Pneumatic parts on a bench dispenser sit in a sheet box that is open at its top, its floor and its outer side; this part closes all three. The box stands against a column and is 223 mm high and 159 mm from front to back. The outer faces of its two lips are 74 mm from the column. Four M4 nuts in the lips lie 10.5 mm in from the front and back edges, at 20 and 203 mm above the box's lower end. The bracket that carries the box crosses in front of it at the foot, with a strip that reaches from 2 mm below the box's lower end to 6 mm above it and stands 0.25 mm clear of the box's front. A fitter removes the cover sideways, with the machine in service. It bears nothing but a hand's push, must have no sharp edges, and is needed 400 times a year.

Three open sides that adjoin can be closed by one folded channel, so there is a single piece to take off and no joint at the corners. It is 1 mm steel, laser cut and folded twice.

The channel is 227 mm high outside and 158 mm long. That leaves 1 mm over each end of the box, so the cover slides on there without scraping paint. At the front the floor's edge has to pass the bracket's strip. With the box's full length of 159 mm it would do so with 0.25 mm, of which two powder coats of 0.08 mm leave 0.09 mm, less than folded sheet can be trusted to hold. So the front edge lies 0.5 mm behind the box's front, which leaves 0.59 mm after painting. The back edge is cut back as far, because the holes also let the cover go on turned end for end, and either edge may then come to the front. Its outer wall lies flat on the box's lips, and four 4.5 mm holes there take M4 screws from the side, where a key reaches them freely. The top and floor stop 1 mm short of the column, so the screws pull the cover against the lips and not against the column. The edges are broken all round before powder coating, because hands hold the cover by them.

The model, in CadQuery:

```python
"""Control box cover. Top, outer side and floor. x runs to the back, with the box's front at 325; y is the height, with the box's lower end at 170; z = 0 lies on the column's outer face."""

import cadquery as cq

CLEAR = {3: 3.4, 4: 4.5, 5: 5.5, 6: 6.6}  # ISO 273 clearance holes
BASE_REAR = 484
BRACKET_Z = (168, 245)
BRACKET_FRONT = 324
BOX_FRONT = BRACKET_FRONT + 1
BOX_Z = (BRACKET_Z[0], 395)
BOX_W = 75
BOX_REAR = BASE_REAR
BOX_T = 1
BOX_COVER_SCREWS = [(y, z) for y in (BOX_FRONT + 10.5, BOX_REAR - 10.5) for z in (190, 373)]


def block(inset, radius):
    """The cover's full block, inset at the top, outer side and floor, with its two bends rounded."""
    return (
        cq.Workplane("XY", origin=(BOX_FRONT + 0.5, BOX_Z[0] + inset, inset - BOX_W))
        .box(
            BOX_REAR - BOX_FRONT - 1,  # passes the bracket's strip, either way round
            BOX_Z[1] - BOX_Z[0] - 2 * inset,
            BOX_W - BOX_T - inset,
            centered=False,
        )
        .edges("|X and <Z")
        .fillet(radius)
    )


screw_holes = (
    cq.Workplane("XY", origin=(0, 0, -BOX_W))
    .pushPoints(BOX_COVER_SCREWS)
    .circle(CLEAR[4] / 2)
    .extrude(BOX_T)
)

cover = block(0, 2 * BOX_T).cut(block(BOX_T, BOX_T)).cut(screw_holes)

result = cover
```
